This part sets the sealing force of a rotary valve by pushing on a thrust bearing. Datum is the bearing's race; distances run forward, toward the handle.

- Race: 24 mm outside, 11 mm bore, ball track 17 mm across.
- Valve body: M20 x 1 thread from 1.2 to 7.2 mm.
- A plain bush for the 10 mm shaft, 12 mm outside and 10 mm long, is pressed into your part.
- Panel: front face at 10.2 mm, with a 21 mm opening.
- Handle hub: its 22 mm neck ends at 13.2 mm. For adjustment it slides back to the panel and serves as the spanner, with two opposite slots 3 mm wide, open from 6 mm radius outward.

The force reaches 2,800 N and the turning torque 3.6 N m. Travel from the normal setting is 0.5 mm forward and 0.17 mm back. One per valve, 1,000 a year.

The hub must be able to turn the screw, yet run free of it in normal use. Two lugs on the front do this. They are 2.8 mm wide and 2 mm high, between diameters of 14.4 and 18.6 mm. They reach 12 mm from the race: 1.8 mm past the panel for the slots, and 1.2 mm short of the hub at rest.

At 3.6 N m each lug takes 3,600 / (2 x 8.25) = 218 N. With a lever of 1.2 mm, the root sees about 95 MPa, which 303 stainless bears.

The body is 10 mm long, as is the bush. Chamfers of 0.7 mm leave full thread over the whole 6 mm of the valve body throughout the travel. The end face reaches 18.6 mm, so it backs the race under its 17 mm ball track.

It is turned and threaded with a collar, from which the lugs are milled. A sprayed PTFE film keeps thread friction low.

The part in FreeCAD (millimetres):

```python
"""Pressure adjusting screw. The race lies at z = 10, and forward, toward the handle, is -z."""

import FreeCAD as App
import Part
from FreeCAD import Vector

EDGE = 0.3
ADJUSTER_D = 20
ADJUSTER_L = 10
BUSH_D = 12
LUG_W, LUG_H, LUG_BORE, LUG_D = 2.8, 2, 14.4, 18.6


def rims(part, d):
    edges = [e for e in part.Edges if isinstance(e.Curve, Part.Circle) and abs(2 * e.Curve.Radius - d) < 0.001]
    return sorted(edges, key=lambda e: e.CenterOfMass.z)


adjuster = Part.makeCylinder(ADJUSTER_D / 2, ADJUSTER_L)
adjuster = adjuster.makeChamfer((ADJUSTER_D - LUG_D) / 2, rims(adjuster, ADJUSTER_D))
adjuster = adjuster.cut(Part.makeCylinder(BUSH_D / 2, ADJUSTER_L))
adjuster = adjuster.makeChamfer(EDGE, rims(adjuster, BUSH_D)[:1])

# two lugs, which the hub's slots take as a spanner
base = Vector(0, 0, -LUG_H)
lugs = Part.makeCylinder(LUG_D / 2, LUG_H, base).cut(Part.makeCylinder(LUG_BORE / 2, LUG_H, base))
lugs = lugs.common(Part.makeBox(ADJUSTER_D, LUG_W, LUG_H, Vector(-ADJUSTER_D / 2, -LUG_W / 2, -LUG_H)))

result = adjuster.fuse(lugs).removeSplitter()
Part.show(result)
```
